This part ties together a small racing quadcopter and carries everything else. Positions are in mm from its centre, x right, y rearward.

- Motors at (±46, ±46): four M2 screws each on a 12 circle, in line with x and y. A 4 wide clip and the shaft end hang 1.7 below the motor's seat.
- Two upright plates, 4 thick, centred on x = ±11.6: tabs 3.6 long at y = -22.2 and 26.2, M2 screws from below at y = -17 and 21.
- Circuit boards: M2, 20 x 20 pattern about (0, 2).
- Battery strap 10 x 1, passing through at x = ±7.5, about y = 2.
- Cable tie 1.8 x 0.6 round two battery wires, the capacitor between them and the plate at y = 28.5, outside x = ±5.8.
- Each motor lifts 3 N; its 76 propeller blows down past the part.
- Daily knocks, dry use. Low price matters more than crash strength.
- 3,000 a year.

One flat piece carries all four motors, so nothing between them can work loose. I rout it from 4 mm phenolic laminate, which is cheap and needs no mould.

The arms are only about 6 to 7 mm wide, to block little of the propellers' air. At a rear arm's root, 3 N on a 40 mm lever gives 120 N mm on a section modulus of 17 mm³, or 7 MPa. A hard crash can still break an arm. The arm tips run about 9 mm past the motors, so a low blow along the arm meets sheet first.

A 5 mm hole under each motor clears the shaft and clip. The tab slots are 4.2 x 3.8 mm, which leaves 0.2 mm of play for the sheet's thickness. Their corners have 0.8 mm radius reliefs, since a round cutter can't leave the square corner that a tab needs. The strap slots are 13 x 2 mm. The outer edges are chamfered 0.4 mm.

The part in FreeCAD (millimetres):

```python
"""Base plate."""

import math
import FreeCAD as App
import Part
from FreeCAD import Vector

M2_CLEAR = 2.2
PLATE_T, EDGE_BREAK = 4, 0.4
RELIEF_R = 0.8  # inside corners, for a 1.5 cutter
FIT = 0.2  # play of a tab in its slot; the sheet's thickness strays by 0.1
MOTOR_XY = 46  # 130 over the diagonal
MOTOR_PCD, MOTOR_RELIEF = 12, 5  # four M2 on a 12 circle, the 13xx motor mount
WAIST = 15.2
NOSE = [(3.2, -33, 1), (11.5, -27, 14), (18.5, -24.6, 6)]  # x, y, corner radius
ARM = [(36.8, 41.2, 5), (37.4, 50.3, 6), (44, 57, 14), (56.8, 60.6, 0.8), (57.7, 59, 0.8), (54.3, 55.3, 8), (53, 51.6, 1.5),
       (55.3, 49, 2), (55.3, 43.6, 2.5), (50.4, 41.6, 1), (49.4, 37, 2.5), (41.6, 37.6, 8), (WAIST, 11.2, 8)]
TAIL = [(WAIST, 20.4, 1), (WAIST, 30.5, 2), (8, 34, 3)]
STRAP_SLOT, STRAP_X = (11, 2), 7.5
BAY = 19.2  # takes a 19 x 19 micro camera
SIDE_X = (BAY + PLATE_T) / 2
TAB_L = 3.6
TAB_Y = (-22.2, 26.2)
FOOT_SCREW_Y = (-17, 21)
SHELF_T = 1.5
SLOT_W = SHELF_T + FIT  # width of the cable tie's slots
TIE_W = 1.8
ROTORS = {"front left": (-1, -1, 1, 38), "front right": (1, -1, -1, 133),
          "rear right": (1, 1, 1, 52), "rear left": (-1, 1, -1, 163)}  # x, y, hand (1 is anticlockwise), first blade
STACK, STACK_Y = 20, 2
BATTERY_D = 2.8
LEAD_X, LEAD_TIE_Y = 4.4, 28.5  # the battery wires are tied to the deck on both sides of the capacitor
LEAD_TIE_X = LEAD_X + BATTERY_D / 2
STACK_POINTS = [(i * STACK / 2, STACK_Y + j * STACK / 2) for i in (-1, 1) for j in (-1, 1)]
MOTOR_POINTS = [(x * MOTOR_XY, y * MOTOR_XY) for x, y, _, _ in ROTORS.values()]
FOOT_POINTS = [(side * SIDE_X, y) for side in (-1, 1) for y in FOOT_SCREW_Y]


def rounded(corners):
    """A face from corners (x, y, radius)."""
    points, turns, edges = [Vector(x, y, 0) for x, y, _ in corners], [], []
    for k, point in enumerate(points):
        back, on = (points[k - 1] - point).normalize(), (points[(k + 1) % len(points)] - point).normalize()
        half, radius = back.getAngle(on) / 2, corners[k][2]
        crown = point + (back + on).normalize() * (radius / math.sin(half) - radius)
        turns.append((point + back * (radius / math.tan(half)), crown, point + on * (radius / math.tan(half))))
    for k, turn in enumerate(turns):
        edges.append(Part.LineSegment(turns[k - 1][2], turn[0]).toShape())
        if corners[k][2]:
            edges.append(Part.Arc(*turn).toShape())
    return Part.Face(Part.Wire(edges))


def relief(x, y, way_x, way_y):
    """Where a cutter stands to clear the inside corner at x, y; the way points into the open."""
    reach = (RELIEF_R - 0.1) / math.sqrt(2)
    return x + way_x * reach, y + way_y * reach


def hole(x, y, radius):
    """A cutter for a round hole through the plate."""
    return Part.makeCylinder(radius, PLATE_T, Vector(x, y, -PLATE_T))


def slot(x, y, length, width):
    """A cutter for a slot along y; the length is between the centres of its ends."""
    r, h = width / 2, length / 2
    a, b = Vector(x + r, y - h, -PLATE_T), Vector(x + r, y + h, -PLATE_T)
    c, d = Vector(x - r, y + h, -PLATE_T), Vector(x - r, y - h, -PLATE_T)
    wire = Part.Wire([
        Part.LineSegment(a, b).toShape(),
        Part.Arc(b, Vector(x, y + h + r, -PLATE_T), c).toShape(),
        Part.LineSegment(c, d).toShape(),
        Part.Arc(d, Vector(x, y - h - r, -PLATE_T), a).toShape(),
    ])
    return Part.Face(wire).extrude(Vector(0, 0, PLATE_T))


half = NOSE + [(x, -y, r) for x, y, r in ARM] + ARM[::-1] + TAIL
outline = rounded(half + [(-x, y, r) for x, y, r in half[::-1]])
slot_x, slot_y = PLATE_T + FIT, TAB_L + FIT

plate = outline.extrude(Vector(0, 0, -PLATE_T))
outer_edges = [e for e in plate.Edges if e.BoundBox.ZLength < PLATE_T / 2]
plate = plate.makeChamfer(EDGE_BREAK, outer_edges)

cutters = []
for x, y in MOTOR_POINTS:
    cutters.append(hole(x, y, MOTOR_RELIEF / 2))
    for i, j in ((1, 0), (0, 1), (-1, 0), (0, -1)):
        cutters.append(hole(x + i * MOTOR_PCD / 2, y + j * MOTOR_PCD / 2, M2_CLEAR / 2))
for x, y in STACK_POINTS + FOOT_POINTS:
    cutters.append(hole(x, y, M2_CLEAR / 2))
for x, y in [(side * SIDE_X, y) for side in (-1, 1) for y in TAB_Y]:
    cutters.append(Part.makeBox(slot_x, slot_y, PLATE_T, Vector(x - slot_x / 2, y - slot_y / 2, -PLATE_T)))
    for i, j in [(i, j) for i in (-1, 1) for j in (-1, 1)]:
        cx, cy = relief(x + i * slot_x / 2, y + j * slot_y / 2, -i, -j)
        corner = hole(cx, cy, RELIEF_R)
        # the cylinder's seam is turned into the open, so that the wall stays whole
        corner.rotate(Vector(cx, cy, 0), Vector(0, 0, 1), math.degrees(math.atan2(-j, -i)))
        cutters.append(corner)
for side in (-1, 1):
    cutters.append(slot(side * STRAP_X, STACK_Y, *STRAP_SLOT))
    cutters.append(slot(side * (LEAD_TIE_X + SLOT_W / 2), LEAD_TIE_Y, TIE_W, SLOT_W))

result = plate.cut(cutters)
Part.show(result)
```
